Needed: 400,000 nuts a year for scaffold clamps, tightened by hand at height with a 22 mm spanner.

- Thread: 1/2-13 UNC, on a class 8.8 bolt.
- Seat: a flat round pocket in a galvanised forging, 26 mm across, with a 2 mm radius at its floor and walls that slope outward. A slot about 15 mm wide runs through the pocket and out at one side, where a lip stands up to 2 mm above the floor.
- The tight nut must stay in the pocket and not slide out along the slot. The spanner must clear the lip.
- Torque 50 Nm, tension 18 kN, tightened and loosened for years in dirt and rain.
- The bolt's tip stands 29 mm above the pocket's floor.

The slot takes away the middle of the seat, so a plain 22 mm hexagon would bear on little. A 25 mm collar reaches about 5 mm over each side of the slot and fills the 26 mm pocket, so the lip can hold it. Its lower edge has a 1.2 mm radius to sit inside the pocket's corner. At 3 mm high it stands above the lip, and the spanner's hexagon starts clear of it.

Collar and hexagon are one piece, so there is no washer to lose. At this volume it is formed and pierced in a multi-station cold press from C10C, then tapped and zinc plated. That steel is soft, so I make the nut 17 mm high: about 16 mm of thread between the mouth chamfers, 1.26 times the diameter. The hexagon's corners are rounded off at 24.4 mm, which the press fills more easily than sharp ones.

The part in FreeCAD (millimetres):

```python
"""Collar nut."""

import math

import FreeCAD as App
import Part
from FreeCAD import Vector

THREAD_D = 12.7
NUT_AF, NUT_CORNERS, NUT_H = 22, 24.4, 17  # for a 22 mm spanner
NUT_CHAMFER, MOUTH_CHAMFER = 1.3, 0.5
COLLAR_D, COLLAR_H, COLLAR_R = 25, 3, 1.2


def edges_at(shape, z):
    return [e for e in shape.Edges if abs(e.CenterOfMass.z - z) < 1e-5]


def nut_blank():
    collar = Part.makeCylinder(COLLAR_D / 2, COLLAR_H)
    collar = collar.makeFillet(COLLAR_R, edges_at(collar, 0))

    corner_r = NUT_AF / math.cos(math.pi / 6) / 2
    points = [
        Vector(
            corner_r * math.cos(i * math.pi / 3),
            corner_r * math.sin(i * math.pi / 3),
            COLLAR_H,
        )
        for i in range(6)
    ]
    hexagon = Part.Face(Part.makePolygon(points + points[:1])).extrude(
        Vector(0, 0, NUT_H - COLLAR_H)
    )

    head = Part.makeCylinder(NUT_CORNERS / 2, NUT_H - COLLAR_H, Vector(0, 0, COLLAR_H))
    # turn the seam from a corner to the middle of a flat
    head.rotate(Vector(0, 0, 0), Vector(0, 0, 1), 30)
    head = head.makeChamfer(NUT_CHAMFER, edges_at(head, NUT_H))
    head = head.common(hexagon)
    return collar.fuse(head)


nut = nut_blank().cut(Part.makeCylinder(THREAD_D / 2, NUT_H))
mouths = [
    e
    for e in nut.Edges
    if isinstance(e.Curve, Part.Circle) and abs(e.Curve.Radius - THREAD_D / 2) < 1e-5
]
nut = nut.makeChamfer(MOUTH_CHAMFER, mouths)

result = nut
Part.show(result)
```
